- Front wall of a drawer box, behind a separate decorative front.
- Datum: centre of the wall's inner face.
- Box sides are 140 mm high. Rebates in their ends take a wall 12 mm thick, and the rebates' floors are 257 mm apart. The wall is glued to the sides and to the drawer floor.
- The drawer floor is 6 mm thick, its underside 60 mm below the datum; it reaches 4.5 mm past the inner face.
- Four washer-head screws (shank 4 mm, head 14 mm) go forward into the decorative front, 95 mm to each side and 35 mm above and below.
- That front must be able to move 2 mm in every direction before they are tightened.
- The handle's two screw heads, 8 mm across, stand 3.1 mm out of that front's back at mid-height, 105 mm apart, centred 6 mm left or right of the datum.
- Load from the drawer's floor: under 50 N.
- 8,000 a year; damp.

The wall is a piece of 12 mm plywood, 257 x 140 mm, which fills the rebates in the sides. Its holes do most of the work.

Adjustment comes from four 8 mm holes round 4 mm screws, which give the required 2 mm each way. The 14 mm washer head still overlaps the hole's edge by 1 mm when the front is pushed fully over.

Two 24 mm holes clear the handle's screw heads on either hand: 6 mm off centre, 2 mm of shift and 4 mm of head make their 12 mm radius. They also let a screwdriver reach the handle from inside the drawer.

The floor sits in a groove 5 mm deep and 6.3 mm wide, with 10 mm of wood below it to carry the load. The groove runs from end to end, so it is one straight cut, and the sides cover its ends. The wall is sawn, drilled and grooved, then glued to the sides and the floor. Lacquer comes last, on the bare box, since glue doesn't hold on it.

The part in CadQuery (millimetres):

```python
"""Box front."""

import cadquery as cq

SIDES = (-1, 1)
CABINET_W = 1210
DOOR_X = 281.5
PULL_PITCH = 105
OVERLAY = 9.5
SLIDE_T = 13  # gap at each side of the box for a drawer slide 12.7 thick, which allows 12.7 to 13.2
BOARD = 18
THIN = 6
PLAY = 0.3
INNER_W = CABINET_W - 2 * BOARD
BAY_X = DOOR_X - OVERLAY
BOX_T = 12
BOX_H = 140
REBATE = 5
ACCESS = 24
DRAWER_BAY = INNER_W / 2 - BAY_X - BOARD
BOX_W = DRAWER_BAY - 2 * SLIDE_T
END_W, FLOOR_Z = BOX_W - 2 * (BOX_T - REBATE), 10 - BOX_H / 2
FRONT_SCREWS, FRONT_HOLE = [(x, z) for x in (-95, 95) for z in (-35, 35)], 8


def box_wall(length):
    """A wall of the drawer box, its inner face at y = 0, grooved for the floor."""
    groove = (
        cq.Workplane("XY")
        .box(length, REBATE, THIN + PLAY, centered=(True, False, False))
        .translate((0, -REBATE, FLOOR_Z))
    )
    return cq.Workplane("XZ").rect(length, BOX_H).extrude(BOX_T).cut(groove)


front = (
    box_wall(END_W)
    .pushPoints([(s * PULL_PITCH / 2, 0) for s in SIDES])
    .circle(ACCESS / 2)
    .cutBlind(BOX_T)  # room for the pull's screws
    .pushPoints(FRONT_SCREWS)
    .circle(FRONT_HOLE / 2)
    .cutBlind(BOX_T)  # the drawer front shifts 2 each way to even out its gaps
)

result = front
```
